A 150 W servo motor inside a robot's elbow drives a belt and needs a carrier that also takes away its heat. From the motor's axis, its flange is 40 mm square with a 30 mm pilot, 2.5 mm high, and two holes for M4 screws on a 46 mm circle at 135° and 315°; two aluminium posts, 16 mm across and each with an M4 screw, wait in front of it at (30, 17) and (1, −29). The driven pulley lies 34.5 mm away at −24°, the belt pulls with about 100 N, and the motor must shift 3 mm along that line for tensioning; 300 a year are needed, for a closed, dry housing.

Heat decides the material. The motor sits in closed air, so its loss has to flow through this plate into the posts, and 6061 conducts about three times as well as steel. A 100 N belt pull is no test for 5 mm of it, and that thickness gives the motor's two M4 screws seven turns of thread.

The outline is a 41 mm square over the flange, with an arm 16 mm wide to each post, so each post meets the plate over nearly its full face. The posts' screws pass slots 4.5 mm wide with 3 mm of travel, turned to 156°, which is the belt's line. Sliding the motor tensions the belt without skewing it. A 30.4 mm hole takes the pilot.

Everything lies in one plane, so a laser cuts the plate complete; only the two threads follow.

CAD program (build123d, mm):

```python
"""Roll motor plate."""

import math
from collections import namedtuple
from build123d import *

PITCH = {3: 0.5, 4: 0.7, 5: 0.8, 6: 1, 8: 1.25, 12: 1.75}
CLEAR = {3: 3.4, 4: 4.5, 5: 5.5, 6: 6.6}
CENTRE = [(0, 0)]


def way(side):
    """The unit vector of "+X", "-Y" and so on."""
    return Vector(*[float(side[0] + "1") * (axis == side[1]) for axis in "XYZ"])


def point(axis, level, across):
    """A point at that level on an axis; across are the other two coordinates, in the order x, y, z."""
    return Vector(*across[:"XYZ".index(axis)], level, *across["XYZ".index(axis):])


def stand(side, level, across=(0, 0), turn=0):
    """The place of a piece whose own Z points to that side."""
    x_dir = way("+Y" if side[1] == "X" else "+X")
    return Plane(point(side[1], level, across), x_dir, way(side)).location * Rot(0, 0, turn)


def polar(radius, angles, centre=(0, 0)):
    return [(centre[0] + radius * math.cos(math.radians(a)), centre[1] + radius * math.sin(math.radians(a))) for a in angles]


class Holes(namedtuple("Holes", "kind side level points d depth through bore sink pitch", defaults=(False, 0, 0, 0))):
    """Like holes that enter a face at that level, from that side."""

    @property
    def floor(self):
        return self.level - self.depth * float(self.side[0] + "1")

    def at(self, lift=0):
        return [stand(self.side, self.level, p) * Pos(0, 0, lift) for p in self.points]


def tapped(side, level, points, m, depth, through=False, pitch=0):
    return Holes("tap", side, level, points, m, depth, through, pitch=pitch or PITCH[m])


Motor = namedtuple("Motor", "square corner length flange circle m angles pilot pilot_h shaft shaft_h key cap sockets at_rear", defaults=[(56, 32), False])
MOTOR_150 = Motor(40, 54, 94, 5, 46, 4, (135, 315), 30, 2.5, 8, 20, 3, 36)
ROLL_BELT_ANGLE = 156
ROLL_POST_D = 16
ROLL_PLATE_T = 5
ROLL_EARS = [(30, 17), (1, -29)]  # the two posts, from the motor's axis


def barrel(axis, start, end, d, points=CENTRE, mode=Mode.ADD, draft=0):
    """Round bosses or holes; with draft they are d across at start and narrow toward end."""
    side, length = ("+" if end > start else "-") + axis, abs(end - start)
    tip = d / 2 - length * math.tan(math.radians(draft))
    shape = Solid.make_cone(d / 2, tip, length) if draft else Solid.make_cylinder(d / 2, length)
    add([stand(side, start, p) * shape for p in points], mode=mode)


def prism(axis, start, end, outline, mode=Mode.ADD, draft=0, edge=0):
    """An outline, drawn in the two coordinates across an axis, extruded along it; edge rounds the far end."""
    with BuildPart() as straight:
        extrude(outline, abs(end - start), dir=(0, 0, 1), taper=draft)
        if edge:
            fillet(straight.edges().group_by(Axis.Z)[-1], edge)
    solid = straight.part if (end > start) != (axis == "Y") else straight.part.mirror(Plane.XY)
    add(stand("-Y" if axis == "Y" else "+" + axis, start) * solid, mode=mode)


def stadium(start, end, radius):
    with BuildSketch() as sketch:
        with Locations(((start + end) / 2, 0)):
            SlotCenterToCenter(end - start, 2 * radius)
    return sketch.sketch


def disc(radius, centre=(0, 0)):
    with BuildSketch() as sketch:
        with Locations(centre):
            Circle(radius)
    return sketch.sketch


def make_plate(outline, thickness, *holes, windows=()):
    with BuildPart() as plate:
        extrude(outline, thickness, dir=(0, 0, 1))
        for window in windows:
            prism("Z", 0, thickness, window, Mode.SUBTRACT)
        for pattern in holes:
            barrel("Z", 0, thickness, pattern.d, pattern.points, Mode.SUBTRACT)
    return plate.part


def motor_threads(motor, thickness, centre=(0, 0)):
    return tapped("+Z", thickness, polar(motor.circle / 2, motor.angles, centre), motor.m, thickness, True)


def slots(points, width, angle=0):
    """For tensioning a belt: 3 mm of travel."""
    return [Pos(*p) * Rot(0, 0, angle) * stadium(-1.5, 1.5, width / 2) for p in points]


ROLL_MOTOR_THREADS = motor_threads(MOTOR_150, ROLL_PLATE_T)

with BuildSketch() as outline:
    RectangleRounded(41, 41, 3)
    for u, v in ROLL_EARS:
        add(Rot(0, 0, math.degrees(math.atan2(v, u))) * stadium(0, math.hypot(u, v), ROLL_POST_D / 2))

result = make_plate(outline.sketch, ROLL_PLATE_T, ROLL_MOTOR_THREADS, windows=[disc(MOTOR_150.pilot / 2 + 0.2), *slots(ROLL_EARS, CLEAR[4], ROLL_BELT_ANGLE)])
```
